A lid closes the greased gear chamber in a robot's elbow and locates the pinion. The datum is the spindle axis on the housing face that the lid sits on, with depth measured backward.

- Housing: the chamber is 64 mm in radius about the spindle and 24 mm about the pinion axis, 75 mm away, down to the left at 56.25° below the horizontal, seen from behind. The recess for the lid has radii of 77 and 33 mm. Its rim can be drilled.
- Lip seal 65 × 80 × 8 round the turning spindle, at 4 to 12 mm.
- Pinion carrier: its flange bears at 12 mm. Its 40 mm spigot is centred 1 mm off the pinion axis, square to the line of centres and up to the left, and turns to set the mesh. Two M6 screws hold it, 40 mm from the pinion axis and 54° either side of that line, toward the spindle.
- Cable clip: one M5 screw, 68 mm above the spindle axis.
- Tooth force: 2.45 kN at peak.
- 1,500 a year.

The lid is really a bearing plate, since the gears' centre distance passes through it. I mill it from a 6061-T6 block. The first set-up works from behind and cuts all seats and holes but those of the pins, so seal bore and carrier bore keep their distance. The second is set by these two bores; it faces off the grip and reams the pin holes, which are blind and open toward the housing.

It is 12 mm thick, with radii of 76 and 32 mm, 1 mm inside the recess. The seal's bore is 80 mm and 8 mm deep from behind. The hole narrows to 68 mm for the last 4 mm, which gives the seal a ledge. About 15 mm of metal stays between it and the 40 mm carrier bore.

Five M5 screws on a 70 mm radius hold the lid. The tooth force acts at the mesh, 60 mm from the spindle axis, so it twists the lid as well as pushing it. Each screw takes 0.49 kN of the push and the worst one 0.48 kN of the twist, together 0.95 kN. At 6 kN and a friction of 0.12 it would hold only 0.72 kN. I therefore take class 12.9 and tighten to 8 kN, which holds 0.96 kN; the pins stand behind that. One round and one diamond pin, both 4 mm, locate it without fighting over their distance. The M6 threads go right through into the chamber, so their screws go in with thread locker, which seals them. The clip's M5 is blind, which keeps the grease in.

The part in CadQuery (millimetres):

```python
"""Gear lid, in the elbow's frame: x forward, y left, z up.

The spindle axis lies at y = 0, z = 195, and the housing face at x = 130; the lid reaches back from there to x = 118.
"""

import math
import cadquery as cq


def polar(radius, angle, about=(0, 0)):
    return about[0] + radius * math.cos(math.radians(angle)), about[1] + radius * math.sin(math.radians(angle))


J4_RISE = 195
J4_AT = (0, J4_RISE)
LEAD = 0.5
PITCH = {5: 0.8}
CLEARANCE = {5: 5.5}
J4_MODULE, J4_PINION_TEETH, J4_WHEEL_TEETH = 1.25, 24, 96
TUBE_SEAL = (65, 80, 8)
LID_FACE = 130
J4_MESH = -15 * 360 / J4_WHEEL_TEETH
J4_CENTRES = J4_MODULE * (J4_PINION_TEETH + J4_WHEEL_TEETH) / 2
J4_MOTOR_AT = polar(J4_CENTRES, J4_MESH, J4_AT)
LID_R, MOTOR_END_R, LID_THICK = 76, 32, 12
CARRIER_SPIGOT = 40
ECCENTRIC = 1
CARRIER_FACE = LID_FACE - LID_THICK
CARRIER_AT = polar(ECCENTRIC, J4_MESH + 90, J4_MOTOR_AT)
CARRIER_EARS = [polar(40, J4_MESH + 180 + a, J4_MOTOR_AT) for a in (-54, 54)]
LID_BOLTS = [polar(70, J4_MESH + a, J4_AT) for a in range(50, 360, 65)]
LID_DOWELS = [polar(70, J4_MESH + a, J4_AT) for a in (82, 212)]
DOWEL_DEPTH = 7
CLIP_BAND = 2
LID_CLIP_AT = (0, 263)
LID_CLIP_DEPTH = math.ceil(8 - CLIP_BAND + 1.5 * PITCH[5])

# The outline runs anticlockwise round the two ends, with tangent sides
spread = math.degrees(math.acos((LID_R - MOTOR_END_R) / J4_CENTRES))
lid = (
    cq.Workplane("YZ", origin=(CARRIER_FACE, 0, 0))
    .moveTo(*polar(LID_R, J4_MESH - spread, J4_AT))
    .lineTo(*polar(MOTOR_END_R, J4_MESH - spread, J4_MOTOR_AT))
    .threePointArc(polar(MOTOR_END_R, J4_MESH, J4_MOTOR_AT), polar(MOTOR_END_R, J4_MESH + spread, J4_MOTOR_AT))
    .lineTo(*polar(LID_R, J4_MESH + spread, J4_AT))
    .threePointArc(polar(LID_R, J4_MESH + 180, J4_AT), polar(LID_R, J4_MESH - spread, J4_AT))
    .close()
    .extrude(LID_THICK)
)

# Tube seal's seat and carrier's bore, chamfered at the mouth
lid = (
    lid.moveTo(*J4_AT).circle(TUBE_SEAL[1] / 2).cutBlind(TUBE_SEAL[2])
    .moveTo(*J4_AT).circle(68 / 2).cutBlind(LID_THICK)
    .moveTo(*CARRIER_AT).circle(CARRIER_SPIGOT / 2).cutBlind(LID_THICK)
    .faces("<X")
    .edges(cq.selectors.RadiusNthSelector(0) + cq.selectors.RadiusNthSelector(2))
    .chamfer(LEAD)
)

# Clearance holes for the lid's screws, and threads for the carrier's
lid = (
    lid.pushPoints(LID_BOLTS).circle(CLEARANCE[5] / 2).cutBlind(LID_THICK)
    .pushPoints(CARRIER_EARS).circle(6 / 2).cutBlind(LID_THICK)
)

# Clip's thread at its major diameter; the drill goes two pitches deeper
lid = (
    lid.pushPoints([LID_CLIP_AT]).circle(5 / 2).cutBlind(LID_CLIP_DEPTH)
    .pushPoints([LID_CLIP_AT]).circle((5 - PITCH[5]) / 2).cutBlind(LID_CLIP_DEPTH + 2 * PITCH[5])
)

# Dowel holes, from the housing face
dowels = cq.Workplane("YZ", origin=(LID_FACE, 0, 0)).pushPoints(LID_DOWELS).circle(4 / 2).extrude(-DOWEL_DEPTH)

result = lid.cut(dowels)
```
